At the end of its forward stroke an air gripper's piston would strike the floor of its 25 mm bore, and this ring softens the blow, up to 180 times a minute with as much as 344 N behind it. It sits in a neck on the piston, 13 mm in diameter and 1.5 mm wide, and has to pass over the 13.9 mm rod to get there. Directly behind it a loose ring magnet, 24 mm outside and 19 mm inside, needs holding in place. The floor has a 14 mm rod hole with a 0.3 mm edge break. Return air must be able to get under the ring when it lies on the floor. The run is 10,000 a year, in greased, oily air.

The ring needs to be elastic enough to snap into its neck and tough enough for repeated blows. Injection moulded TPU does both. It stretches 7 % over the 13.9 mm rod and closes on the 13 mm neck.

The outside is 22 mm. That overlaps the magnet's 19 mm bore by 1.5 mm all round, so the bumper keeps the magnet on without another fastener, and it still clears the cylinder wall by 1.5 mm. It is 1.5 mm thick, to fill the neck.

Four radial grooves, 3 mm wide and 0.3 mm deep, let return air under the face. With them taken off, about 168 mm² rests on the floor, so 344 N gives 2 MPa. All the detail is on one face, so the whole ring lies in one half of the mould.

The model, in build123d:

```python
"""Bumper. Snaps into the rod's neck, keeps the magnet on its hub, and ends the opening stroke."""

from build123d import *

BORE = 25
BUMPER_D, BUMPER_BORE, BUMPER_T, BUMPER_VENT = 22, 13, 1.5, (3, 0.3)
UP = (Align.CENTER, Align.CENTER, Align.MIN)

with BuildPart() as bumper:
    Cylinder(BUMPER_D / 2, BUMPER_T, align=UP)
    Hole(BUMPER_BORE / 2)
    with PolarLocations(0, 2, angular_range=180):  # four grooves let the air under it as it lies on the bore's floor
        Box(BORE, *BUMPER_VENT, align=UP, mode=Mode.SUBTRACT)

result = bumper.part
```
